We need 600 beams a year, three per vehicle, to carry the payload of a tracked robot across its hull.

Each beam spans the 597 mm between two 1.5 mm steel side walls, to which its ends are welded all round. A 1.5 mm deck lies on top. Measured from the middle, two payload studs with 14 mm shanks come down through the deck at x = ±200 and reach 34 mm below its underside. They must be held upright against side loads.

At x = 0, ±139 and ±278, blind rivet nuts with 9 mm shanks hang 16.5 mm below the deck's underside and swell when they are set. The beam must leave them room.

Worst case: the whole 1,000 N payload on the two studs of one beam. The hull is welded and then oven-coated.

This is a short beam with two point loads, and the studs need support at two heights. A square tube does both: 30 x 30 x 1.5 in S235, sawn to 597 and drilled.

With 500 N on each stud, 98.5 mm from the wall, the bending moment is 49 N m. At the stud holes the section modulus is about 890 mm³, so the stress is 55 MPa.

The 14.2 mm stud holes go through top and bottom. The stud is guided 30 mm apart, and its last 4 mm stand out below for a weld. The five holes for the rivet nuts are also 14.2, so one drill does all of them, but they go through the top wall only. That leaves the bottom whole beneath them, save for the small vent under the middle one, and gives a 9 mm shank room to swell.

Because the walls close the ends, a 5 mm vent in the middle of the underside lets hot gas out during welding and curing.

CAD program (FreeCAD, mm):

```python
"""Cross tube. x runs along it from the middle, and z up from its axis: the deck's underside is at z = 15."""

import FreeCAD as App
import Part
from FreeCAD import Vector

HULL_X = 300
WALL_T = 1.5
INSIDE_X = HULL_X - WALL_T
TUBE, TUBE_WALL, TUBE_VENT = 30, 1.5, 5
PAYLOAD_X = 200
TUBE_HOLE = 14.2
LID_SCREW_X = 278
SCREW_ROW = [j * LID_SCREW_X / 2 for j in range(-2, 3)]


def rounded_bar(side, radius, length):
    bar = Part.makeBox(length, side, side, Vector(-length / 2, -side / 2, -side / 2))
    return bar.makeFillet(radius, [e for e in bar.Edges if e.BoundBox.XLength > length / 2])


def square_tube(side, wall, length):
    outer = rounded_bar(side, 2 * wall, length)
    inner = rounded_bar(side - 2 * wall, wall, length)
    return outer.cut(inner)


part = square_tube(TUBE, TUBE_WALL, 2 * INSIDE_X)
holes = [Part.makeCylinder(TUBE_HOLE / 2, 2 * TUBE, Vector(x, 0, -TUBE)) for x in (-PAYLOAD_X, PAYLOAD_X)]
holes += [Part.makeCylinder(TUBE_HOLE / 2, TUBE, Vector(x, 0, 0)) for x in SCREW_ROW]
holes.append(Part.makeCylinder(TUBE_VENT / 2, TUBE, Vector(0, 0, -TUBE)))

result = part.cut(holes)
Part.show(result)
```
